This is the base of a racing quadcopter's body. Four arms lie on it, and the electronics and the deck above are built up from it. Positions are (x, y) in mm from the frame's middle, y towards the tail.

- Arm screws, M3 from below: (±23, ±35.2) and (±12.8, ±46.5). They locate the arms closely.
- Standoff screws, M3: (±18.5, −91.5) and (±12.3, 114.3).
- Circuit boards centred at y 0 and y 82, each with 30.5 mm (M3) and 20 mm (M2) square patterns. Each place also has four 4 mm holes on a 40 mm square.
- Two slots for a strap, 12 mm long and 2.8 mm wide, at (±9.3, 0).
- Two upright camera plates, 2 mm thick, centred at x ±12. Each has a tab 6 mm long and 2.3 mm high at y −97.5.
- Load: 23 N of lift at the end of each arm presses its root down on this part with about 200 N.
- Used outdoors on wet grass; light weight matters.
- 50,000 a year.

Every neighbour meets this part on a flat face, so a routed sheet does the whole job. I use phenolic laminate, 2.5 mm thick, which is cheap and light. Whether it holds the arms' 200 N is to be tested.

The outline follows the loads. It spreads to about 61 mm across beside the arm screws, narrows between them, and widens again around the end standoffs. Windows take out material between the hole groups, and bands remain around each arm's clamp.

Holes for the arm and standoff screws are 3.1 mm, because play at the arm screws becomes swivel at the arm's tip. A 0.3 mm chamfer underneath leads the screws in. The board holes are freer, at 3.2 and 2.2 mm.

The camera plates' tabs drop into slots 7.8 mm long and 2.2 mm wide. The slots' round ends suit the cutter and leave room for the tab's corners. The tabs, 2.3 mm high, end inside the plate's thickness.

CAD program (build123d, mm):

```python
"""Bottom plate."""

from build123d import *

NOSE_POST, MID_POST, TAIL_POST = (18.5, -91.5), (12.8, 46.5), (12.3, 114.3)
NUT = (23, 35.2)
PLATE_T = 2.5
THIN_T = 2
M3_CLEAR = 3.2
M2_CLEAR = 2.2
M3_CLOSE, LEAD_IN = 3.1, 0.3  # the holes for the arm and standoff screws, and the chamfer underneath that leads the screws in
BOTTOM = [(0, 116, 4), (7, 122, 3), (15, 122, 3), (18, 117, 3), (18, 109, 2), (24.8, 102, 3.5), (16, 91, 5), (16, 72, 8), (23.8, 63, 5), (23.8, 50, 3),
          (31, 34, 3), (25, 24, 3), (25, 15.5, 2), (22.6, 12.5, 2), (22.6, -12.5, 2), (25, -15.5, 2), (24.5, -29, 4), (29, -41, 3), (22.4, -51, 3),
          (20.2, -84, 3), (24.3, -90.5, 4), (18.5, -111, 8), (11, -112.3, 2), (9, -108.8, 1.5), (0, -110.3, 15)]
STACK_YS, STACK_M3, STACK_M2 = (0, 82), 30.5, 20  # standard 30.5 and 20 mm board patterns
WIDE_SQUARE, WIDE_HOLE_D = 40, 4
BAY_WINDOW = [(2.5, 13.5, 1.5), (8, 13.5, 2), (14, 25.5, 2), (8, 31, 2), (2.5, 30.5, 1.5)]
CENTRE_WINDOW, STRAP_SLOT_X, STRAP_SLOT = (19, 10), 9.3, (12, 2.8)
TAIL_WINDOWS = [[(0, 54, 2), (7.5, 57.5, 1), (7.5, 77, 1), (0, 74, 2)], [(0, 77, 2), (7.5, 80, 1), (7.5, 92, 1), (0, 89, 2)],
                [(0, 92, 2), (7.5, 95, 1), (7.5, 107, 1), (0, 111, 2)]]
ROOT_WINDOW = [(0, 33.5, 2), (10, 36, 1.5), (6.5, 49.5, 1.5)]  # under the arm roots
FRONT_WINDOWS = [[(2, -53, 1), (8, -53, 1), (13.5, -62.5, 1), (2, -68.5, 1)], [(2, -72.5, 1), (12.8, -67, 1), (12.8, -84, 1), (2, -89, 1)]]
CHIN_WINDOW = [(1.5, -95.5, 1), (9, -91.5, 1), (9, -101.5, 2), (1.5, -105, 1)]
CAGE_X = 11
TAB_PLAY = 0.2
TAB_SLOT_L = 7.8
LOW_TAB_Y = -97.5


def both(x, y):
    return [(x, y), (-x, y)]


def four(x, y):
    return both(x, y) + both(x, -y)


CLAMP_HOLES, END_HOLES = four(*NUT) + four(*MID_POST), both(*NOSE_POST) + both(*TAIL_POST)


def flipped(corners):
    return [(-x, y, r) for x, y, r in reversed(corners)]


def to_front(corners):
    return [(x, -y, r) for x, y, r in corners]


def about_y(half):
    """The whole outline of a half that is mirrored left to right."""
    return [c for c in half if c[0] or c[2]] + flipped([c for c in half if c[0]])


def profile(corners):
    """A face with rounded corners."""
    with BuildSketch(mode=Mode.PRIVATE) as sketch:
        with BuildLine():
            FilletPolyline([c[:2] for c in corners], radius=[c[2] for c in corners], close=True)
        make_face()
    return sketch.sketch


def pairs(*windows):
    return [profile(side) for corners in windows for side in (corners, flipped(corners))]


def tab_slots(y):
    with BuildSketch(mode=Mode.PRIVATE) as sketch:
        with Locations(both(CAGE_X + THIN_T / 2, y)):
            SlotOverall(TAB_SLOT_L, THIN_T + TAB_PLAY, rotation=90)
    return sketch.sketch


def mouths(part, d):
    """The rims of the holes of one diameter, from the lowest face up."""
    return part.edges().filter_by(GeomType.CIRCLE).filter_by(lambda e: e.is_closed and abs(2 * e.radius - d) < 0.01).group_by(Axis.Z)


with BuildPart() as plate:
    with BuildSketch():
        add(profile(about_y(BOTTOM)))
        add(pairs(BAY_WINDOW, to_front(BAY_WINDOW), CHIN_WINDOW, *FRONT_WINDOWS), mode=Mode.SUBTRACT)
        add([profile(about_y(half)) for half in (ROOT_WINDOW, to_front(ROOT_WINDOW), *TAIL_WINDOWS)], mode=Mode.SUBTRACT)
        add(tab_slots(LOW_TAB_Y), mode=Mode.SUBTRACT)
        SlotOverall(*CENTRE_WINDOW, rotation=90, mode=Mode.SUBTRACT)
        with Locations(both(STRAP_SLOT_X, 0)):
            SlotOverall(*STRAP_SLOT, rotation=90, mode=Mode.SUBTRACT)
        with Locations(CLAMP_HOLES + END_HOLES):
            Circle(M3_CLOSE / 2, mode=Mode.SUBTRACT)
        for square, d in ((WIDE_SQUARE, WIDE_HOLE_D), (STACK_M3, M3_CLEAR), (STACK_M2, M2_CLEAR)):
            with Locations([(0, y) for y in STACK_YS]), GridLocations(square, square, 2, 2):
                Circle(d / 2, mode=Mode.SUBTRACT)
    extrude(amount=PLATE_T)
    chamfer(mouths(plate, M3_CLOSE)[0], LEAD_IN)

result = plate.part
```
